Please design the side wall of a light cover for a small indoor robot. One design serves both sides, so we need two a year. Distances are from the wheel axle along the car, and up from the base plate's top.

The plate is 3 mm thick, with two slots for the wall, 12.25 x 3.25 mm, centred 45 ahead of the axle and 54 behind it. A motor bracket's head, 18 long and 4 high, stands partly under the wall, centred 20.5 ahead.

The front wall's outer face is at 67 ahead. At the rear, a USB socket ends 87.3 behind, and a 3 mm rear wall must close the box beyond it. The cells inside reach 65 up, and the slack of a USB lead needs about 25 above them. The other walls and the lid will be cut to match. The lid carries 0.2 kg. Keep the wall light, because weight up there makes the car tip.

Weight matters more than strength here: the lid's load is 2 N over four walls. I cut the side with a sharp knife and a steel rule from 3 mm foam board, which also fits the slots. A laser would melt the foam back from its paper faces, and could set it alight.

It is 160 long, from 67 ahead of the axle to 93 behind. With a 3 mm rear wall between the sides, that leaves 2.7 beyond the USB socket. At 95 high it clears the cells by 30, enough for the lead's slack.

Two tongues, 12 long and 3 deep, drop into the plate's slots with 0.25 of play and end flush with its underside. They place the wall while the glue sets. A notch 20 long and 5 high clears the bracket's head by 1 all round. The outline mirrors, so one drawing does for left and right.

The model, in build123d:

```python
"""Box side. x runs along the robot, y up from the plate."""

from build123d import *

ACRYLIC_T = 3
FOAM_T = 3  # paper-faced foam board
MOTOR_HOLE_X = 20.5
TAB_HEAD_W = 18
TAB_HEAD_H = 4
BOX_L = 160
BOX_H = 98
BOX_FRONT = -67
WALL_H = BOX_H - FOAM_T
TONGUE_L, TONGUE_Y = 12, (-45, 54)

with BuildPart() as side:
    with BuildSketch():
        with Locations((BOX_FRONT, 0)):
            Rectangle(BOX_L, WALL_H, align=Align.MIN)
        with Locations(*[(y, -ACRYLIC_T / 2) for y in TONGUE_Y]):
            Rectangle(TONGUE_L, ACRYLIC_T)
        with Locations((-MOTOR_HOLE_X, 0)):  # over the outer motor tab
            Rectangle(TAB_HEAD_W + 2, 2 * (TAB_HEAD_H + 1), mode=Mode.SUBTRACT)
    extrude(amount=FOAM_T)

result = side.part
```
